A 20 kg payload rides on this plate, which ties four rollers and both ends of a drive belt together. From the centre of its underside, the M8 roller pins stand 40 mm along and 44 mm across, 16 mm tall, with 18 mm spring washers and 13 mm nuts that must be reached from above; at each end slides a belt tensioner 60 mm long, 36 mm wide below and 40 mm wide from 5 to 10 mm up, with an equally wide head 11 mm long reaching 19.3 mm, drawn inward by two M5 screws 12.5 mm off centre and 15 mm up, and locked from one side by an M4 set screw 20 mm along and 7.5 mm up. Each tensioner pulls with up to 1,160 N and needs 3 mm of take-up, nothing may stand above the payload's face, which is drilled to each order, and 300 plates are needed a year.

The tensioners set the length: two of 60 mm and a gap between them make 130 mm. At 20 mm thick, the plate hides their heads and the roller nuts below the payload.

Chambers and tensioner channel run lengthwise, so the plate is a 6063-T6 extrusion, sawn and milled. Each chamber, 28 x 10 mm, leaves skins of 5 mm. The roller pin passes the lower skin in a close hole, and a 26 mm opening in the upper one admits washer, nut and socket. The pin ends 4 mm below the top.

A T-shaped channel guides the tensioners and stops them lifting or dropping. The notches for their heads are 14 mm long, 3 mm more than the heads, for the take-up. Between channel and chambers stand solid webs nearly 10 mm wide, and the payload's holes go there. The lock screws cross one of these webs, 20 mm to either side of the middle, so payload holes in that web, up to M6, keep their centres at least 8 mm along from the screws' axes. At 126 mm wide the plate covers the rollers.

The part in CadQuery (millimetres):

```python
"""Carriage plate. The top is plain; a buyer's own pattern is drilled to order in the solid webs."""

import cadquery as cq

LEAD_IN = 0.5  # chamfer at bores, seats and shaft ends
SLIDE_PLAY = 0.3  # a side, where a piece slides in an extruded slot
CLEAR = {4: 4.5, 5: 5.5}  # clearance holes, ISO 273
PITCH = {4: 0.7, 5: 0.8, 8: 1.25}
DIE_R = 0.5
PLATE_L = 130
PLATE_W = 126
PLATE_T = 20
CHAMBER_W, CHAMBER_H = 28, 10
SCRIBE = 0.5  # the vee line along each side
ROLLER_X, ROLLER_Y, ACCESS_D = 40, 44, 26
PIN_D = 8
NOTCH_L = 14
HEAD_W = 40
NOTCH_W = HEAD_W + 2 * SLIDE_PLAY
TAIL_W = 36
WING_Z = 5
WING_TOP = 10
WING_PLAY = 0.2
TENSION_SCREW, TENSION_Y, TENSION_Z = 5, 12.5, 15
TENSION_TAP = 21
LOCK_SCREW = 4
LOCK_X = 20
LOCK_Z = (WING_Z + WING_TOP) / 2
ROLLERS = [(x, y) for y in (-ROLLER_Y, ROLLER_Y) for x in (-ROLLER_X, ROLLER_X)]  # near pair concentric, far pair eccentric


def mirrored(points):
    """An outline from its half at +x."""
    return points + [(-x, y) for x, y in reversed(points)]


def plate_profile():
    neck, room = TAIL_W / 2 + SLIDE_PLAY, NOTCH_W / 2
    ledge, roof = WING_Z - WING_PLAY, WING_TOP + WING_PLAY
    slot = [(room, roof), (room, ledge), (neck, ledge), (neck, 0)]  # guides the tensioners
    return (
        cq.Workplane("YZ", origin=(-PLATE_L / 2, 0, 0))
        .polyline(mirrored(slot + [(PLATE_W / 2, 0), (PLATE_W / 2, PLATE_T)]))
        .close()
        .pushPoints([(-ROLLER_Y, PLATE_T / 2), (ROLLER_Y, PLATE_T / 2)])
        .rect(CHAMBER_W, CHAMBER_H)
        .extrude(PLATE_L)
        .edges("|X")
        .fillet(DIE_R)
        .pushPoints([(-PLATE_W / 2, PLATE_T / 2), (PLATE_W / 2, PLATE_T / 2)])
        .polygon(4, 2 * SCRIBE)
        .cutBlind(PLATE_L)
    )


plate = (
    plate_profile()
    # a notch for each tensioner's head
    .copyWorkplane(cq.Workplane("XY", origin=(0, 0, WING_TOP)))
    .pushPoints([(-PLATE_L / 2, 0), (PLATE_L / 2, 0)])
    .rect(2 * NOTCH_L, NOTCH_W)
    .cutBlind(PLATE_T)
    .copyWorkplane(cq.Workplane("XY", origin=(0, 0, PLATE_T)))
    .pushPoints(ROLLERS)
    .hole(ACCESS_D, PLATE_T / 2)
    .copyWorkplane(cq.Workplane(cq.Plane((0, 0, 0), (1, 0, 0), (0, 0, -1))))
    .pushPoints(ROLLERS)
    .cskHole(PIN_D, PIN_D + 2 * LEAD_IN, 90, PLATE_T / 2)  # 8 H7 for the roller's pin
)

for end in (-1, 1):
    notch_face = cq.Plane((end * (PLATE_L / 2 - NOTCH_L), 0, TENSION_Z), (0, 1, 0), (end, 0, 0))
    screws = [(-TENSION_Y, 0), (TENSION_Y, 0)]
    plate = (
        plate.copyWorkplane(cq.Workplane(notch_face))
        .pushPoints(screws)
        .cskHole(TENSION_SCREW, TENSION_SCREW + 2 * LEAD_IN, 90, TENSION_TAP)
        .pushPoints(screws)
        .hole(TENSION_SCREW - PITCH[TENSION_SCREW], TENSION_TAP + 3 * PITCH[TENSION_SCREW])
    )

plate = (
    plate.copyWorkplane(cq.Workplane(cq.Plane((0, PLATE_W / 2, LOCK_Z), (1, 0, 0), (0, 1, 0))))
    .pushPoints([(-LOCK_X, 0), (LOCK_X, 0)])
    .cboreHole(LOCK_SCREW, CLEAR[LOCK_SCREW], PLATE_W / 2 - ROLLER_Y, (PLATE_W - HEAD_W) / 2)  # through the far chamber
)

result = plate
```
